Needed: 40 toothed pulleys a year for the lift of a cleanroom robot. The pulley sits on the lower end of an upright ball screw and is driven by a servo motor beside it.

- Belt: 5 mm pitch with rounded teeth (5M), 10 mm wide. The motor's pulley has 20 teeth, and the screw must turn 1.6 times slower.
- The motor's pulley guides the belt's upper edge only.
- Shaft: 10 mm thick, from a shoulder 6 mm above the belt's middle to its end 15.5 mm below. A key, 3 mm wide and 18.5 long, stands 1.2 mm out of it.
- Torque on the screw is 4.8 N m at the drive's peak, either way, at up to 3,000 rpm.
- The pulley turns in an arch 66 mm wide, through which the belt must also pass.
- It must not creep along the shaft, and must come off for service from below.

The ratio asks for 20 × 1.6 = 32 teeth, which makes the toothed rim 49.8 mm across. It is 12 mm wide for the 10 mm belt.

A flange of 55 mm guides the belt's lower edge, since the motor's pulley guards the upper one. With a flange on one side only, the grooves stay open at the other end, where the cutter enters. So rim and flange can be one piece. In the arch the flange has 5.5 mm to spare on each side.

Below the flange a hub, 30 mm across and 8 long, carries an M4 set screw clear of the belt. The screw presses on the key and keeps the pulley from creeping.

The key takes 4.8 / 0.005 = 960 N. On 18.5 × 1.2 mm that is 43 MPa, which 6061 bears easily, so steel isn't needed.

The body is turned from 60 mm bar, and the 32 grooves are then milled.

The model, in build123d:

```python
"""Lift screw pulley, about the middle of its belt. Drawn upside down: +z, where flange and hub lie, points down on the robot."""

from collections import namedtuple
from math import pi
from build123d import *

UP = (0, 0, 1)
STANDING = (Align.CENTER, Align.CENTER, Align.MIN)
HANGING = (Align.CENTER, Align.CENTER, Align.MAX)
Metric = namedtuple("Metric", "pitch clear head sink key")
METRIC = {2: Metric(0.4, 2.4, 3.8, 4.2, 1.5), 2.5: Metric(0.45, 2.9, 4.5, 5, 2), 3: Metric(0.5, 3.4, 5.5, 6, 2.5),
          4: Metric(0.7, 4.5, 7, 8, 3), 5: Metric(0.8, 5.5, 8.5, 9.5, 4), 6: Metric(1, 6.6, 10, 11, 5),
          8: Metric(1.25, 9, 13, 14.5, 6)}
Stage = namedtuple("Stage", "pitch length small large")
LIFT_STAGE = Stage(5, 280, 20, 32)
Tooth = namedtuple("Tooth", "line groove depth corner belt face")
TOOTH = {5: Tooth(0.57, 3.3, 2.2, 0.5, 10, 12), 3: Tooth(0.38, 1.9, 1.3, 0.3, 6, 7)}  # ISO 13050, 5M and 3M
RIM_T = 1.5
RIM_OVER = 2.5
PULLEY_HUB_D = 30
PULLEY_HUB_H = 8


def pitch_r(pitch, teeth):
    return teeth * pitch / (2 * pi)


SCREW_END_D = 10
SCREW_KEY = 3
ALONG_X = Rot(Y=90)


def disc(d, z0, z1, mode=Mode.ADD, x=0, y=0):
    with Locations((x, y, min(z0, z1))):
        Cylinder(d / 2, abs(z1 - z0), align=STANDING, mode=mode)


def bore(d, z0, z1, x=0, y=0):
    disc(d, z0, z1, Mode.SUBTRACT, x, y)


def block(xs, ys, zs, mode=Mode.ADD):
    """A box between limits; a single number is a width about the middle."""
    limits = [sorted(v) if isinstance(v, tuple) else (-v / 2, v / 2) for v in (xs, ys, zs)]
    with Locations(tuple(low for low, high in limits)):
        Box(*(high - low for low, high in limits), align=Align.MIN, mode=mode)


def notch(xs, ys, zs):
    block(xs, ys, zs, Mode.SUBTRACT)


def layer(sketch, z0, z1, mode=Mode.ADD):
    extrude(Pos(0, 0, z0) * sketch, amount=z1 - z0, dir=UP, mode=mode)


def drill(places, d, depth):
    with Locations(*places):
        Cylinder(d / 2, depth, align=HANGING, mode=Mode.SUBTRACT)


def tap(places, m, depth, blind=True):
    drill(places, m, depth)
    if blind:
        drill(places, m - METRIC[m].pitch, depth + 3 * METRIC[m].pitch)


def tip_r(pitch, teeth):
    return pitch_r(pitch, teeth) - TOOTH[pitch].line


def groove_r(pitch, teeth):
    """From a pulley's axis to the centre of a groove."""
    return tip_r(pitch, teeth) - TOOTH[pitch].depth + TOOTH[pitch].groove / 2


def toothed(pitch, teeth):
    tooth = TOOTH[pitch]
    with BuildSketch() as s:
        Circle(tip_r(pitch, teeth))
        with PolarLocations(groove_r(pitch, teeth), teeth, 180 / teeth):
            Circle(tooth.groove / 2, mode=Mode.SUBTRACT)
        fillet(s.vertices(), tooth.corner)
    return s.sketch


def key_top(shaft, key):
    return shaft / 2 + 0.4 * key  # DIN 6885


def keyway_top(shaft, key):
    return key_top(shaft, key) + 0.3


def set_screw_at(r, z):
    return Pos(r, 0, z) * ALONG_X


HUB_SCREW_Z = TOOTH[5].face / 2 + RIM_T + PULLEY_HUB_H / 2
teeth = LIFT_STAGE.large
shaft = SCREW_END_D
key = SCREW_KEY
hub = True

half, r = TOOTH[5].face / 2, tip_r(5, teeth)
top = half + RIM_T + hub * PULLEY_HUB_H
with BuildPart() as p:
    layer(toothed(5, teeth), -half, half)
    disc(round(2 * (r + RIM_OVER)), half, half + RIM_T)
    if hub:
        disc(PULLEY_HUB_D, half + RIM_T, top)
    bore(shaft, -half, top)
    notch((0, keyway_top(shaft, key)), key, (-half, top))
    tap([set_screw_at(r, hub * HUB_SCREW_Z)], 4, r - shaft / 2, blind=False)

result = p.part
```
